In a robot tool changer, three 6.35 mm steel balls push outward under this ring and so pull the gripper's half up against the robot's half. When locked, the balls' centres lie 7.65 mm from the axis and 7.05 mm below the coupling face; each pushes outward with up to 450 N, and together they must give 1,350 N of pull. The ring sits in a 26 mm bore of an aluminium body, against a shoulder 3 mm below the face that is open to 19.2 mm, with a plug behind it from 16.5 mm down; an 18.25 mm boss must pass through freely with the tool 1.5 degrees askew, its drawn-in balls reaching 9.23 mm from the axis and its pushed-out ones 11.23 mm. 300 are needed a year.

Outward force and pull are equal, 450 N per ball, so the seat must slope at 45 degrees where a locked ball bears. Each contact then carries 450 × √2 = 636 N. A plain cone would give the ball very little area, so the seat is hollow, with a 6 mm radius against the ball's 3.175 mm.

The steel is stainless 420, turned with stock, hardened, then ground. The top is ground first; outside, throat and seat follow from it in one holding, because the seat's height under the top decides how well the lock works.

The throat is 18.6 mm across and only about 1 mm long, so it guides the boss without gripping a tilted one. Below the seat the bore opens to 23.3 mm, clear of pushed-out balls, and leaves a wall of 1.4 mm. The outside is 0.05 mm over the bore for a press fit, with a long taper at the top, which enters first.

The model, in OpenSCAD:

```openscad
// Seat ring. Hardened liner: its throat guides the boss, and the balls pull on the hollow seat below it.

$fn = 96;

EDGE = 0.3;  // edge break and lead-in
RING_BORE = 18.6;
BALL_D = 6.35;
BALL_Z = -7;
BALL_HOLE_D = 6.45;
BALL_LOCKED = 7.65;
BALL_R = BALL_D / 2;
BALL_SAG = (BALL_HOLE_D - BALL_D) / 2;  // a loaded ball lies on the floor of its hole
RING_D = 26;
RING_PRESS = 0.05;
RING_TOP = -3;
RING_BOTTOM = -16.5;
SEAT_ARC = 6;  // the seat is hollow like a bearing's race
SEAT_ANGLE = 45;  // its slope where a locked ball bears
SEAT_R = BALL_LOCKED - (SEAT_ARC - BALL_R) * sin(SEAT_ANGLE);  // the centre of its arc
SEAT_Z = BALL_Z - BALL_SAG - (SEAT_ARC - BALL_R) * cos(SEAT_ANGLE);
RING_ROOM_D = 2 * (SEAT_R + SEAT_ARC);

outer = (RING_D + RING_PRESS) / 2;
throat = RING_BORE / 2;
room = RING_ROOM_D / 2;
lip_angle = acos((throat - SEAT_R) / SEAT_ARC);  // where the seat's arc meets the throat
seat_steps = 24;

module ring_profile() {
    // the seat, from the room up to the lip
    seat = [for (i = [0 : seat_steps])
        let (a = lip_angle * i / seat_steps)
        [SEAT_R + SEAT_ARC * cos(a), SEAT_Z + SEAT_ARC * sin(a)]];

    polygon(concat(seat, [
        [throat, RING_TOP - EDGE],
        [throat + EDGE, RING_TOP],
        [outer - 2 * EDGE, RING_TOP],
        [outer, RING_TOP - 4 * EDGE],
        [outer, RING_BOTTOM + EDGE],
        [outer - EDGE, RING_BOTTOM],
        [room, RING_BOTTOM]
    ]));
}

rotate_extrude() ring_profile();
```
